- 40 a year, for a clean, dry hall.
- The part carries a tape reel and turns it through a friction drive that slips at 0.1 N m.
- Datum: the reel's rear face; forward is plus.
- Reel: bore 13 mm, 20.4 mm wide, up to 0.5 kg. A hand nut, M12 x 1 and 5 mm thick, clamps it from the front.
- Shaft: hardened steel, 7.96 mm, right through the part. The part turns on it when the drive slips, and slides along it with the reel.
- Friction drive: two felt rings, 24.4 mm inside, 36 mm outside and 1 mm thick, grip the part with 14 N. The rear ring's face is at -6 mm. The front ring sits on a floating plate, 2.5 mm thick with a 25 mm hole, which may not touch the reel.
- A drive pin, 3.03 mm across, is pressed in 6 mm deep from the datum face, 8.5 mm off the axis.

Reel seat, friction flange and shaft bore must run true to each other, so all are turned from one bar, with bore, seat and thread cut in one chucking. Brass cuts freely; it is nickel-plated.

The 36 mm flange is 2 mm thick, which leaves the floating plate 0.5 mm behind the reel. With a felt friction of about 0.24, it slips at 2 x 14 N x 0.24 x 15.1 mm = 0.10 N m.

A 24 mm neck passes through felt and plate and backs the reel. It leaves 2 mm of metal outside the pin's 3 mm hole.

The reel seat is 12.8 mm across and ends at 19.4 mm, 1 mm short of the reel's front, so that the nut clamps the reel and not the hub. A 10.6 mm relief groove follows, with 1.3 mm of wall over the 8 mm bore, and then the M12 x 1 thread up to 26.4 mm.

CAD program (CadQuery, mm):

```python
"""Take-up hub. Reel arbor for the EIA-481 bore of 13; its flange slips between the linings at 0.1 N m, once the tape is taut."""

import cadquery as cq

ARBOR_D = 12.8
REEL_PIN_D = 3
REEL_PIN_R = 8.5
KEEPER_THREAD = (12, 1)
KEEPER_T = 5
TAKE_UP_REEL_W = 20.4
AXLE_D = 8
CLUTCH_D = 36
CLUTCH_NECK = 24
CLUTCH_COLLAR_Z = (-17, -7)
CLUTCH_PLATE_Z = (-3, -0.5)
LINING_T = 1


def stepped(start, *steps, hole=0, lead=0.3):
    """A turned piece along Z from start through (diameter, to z) steps, with a lead-in at both ends."""
    corners, z = [], start
    for d, end in steps:
        corners += [(d, z), (d, end)]
        z = end
    first, last = steps[0][0], steps[-1][0]
    section = [(hole, start), (first - 2 * lead, start), (first, start + lead), *corners[1:-1], (last, z - lead), (last - 2 * lead, z), (hole, z)]
    return (
        cq.Workplane("XZ")
        .polyline([(d / 2, height) for d, height in section])
        .close()
        .revolve(360, (0, 0, 0), (0, 1, 0))
    )


HUB_FLANGE_Z = (CLUTCH_COLLAR_Z[1] + LINING_T, CLUTCH_PLATE_Z[0] - LINING_T)

hub = stepped(
    HUB_FLANGE_Z[0],
    (CLUTCH_D, HUB_FLANGE_Z[1]),
    (CLUTCH_NECK, 0),
    (ARBOR_D, TAKE_UP_REEL_W - 1),
    (10.6, TAKE_UP_REEL_W + 0.6),
    (KEEPER_THREAD[0], TAKE_UP_REEL_W + KEEPER_T + 1),
    hole=AXLE_D,
)
reel_pin = (
    cq.Workplane("XY", origin=(0, 0, CLUTCH_COLLAR_Z[1]))
    .center(0, -REEL_PIN_R)
    .circle(REEL_PIN_D / 2)
    .extrude(-CLUTCH_COLLAR_Z[1])
)

result = hub.cut(reel_pin)
```
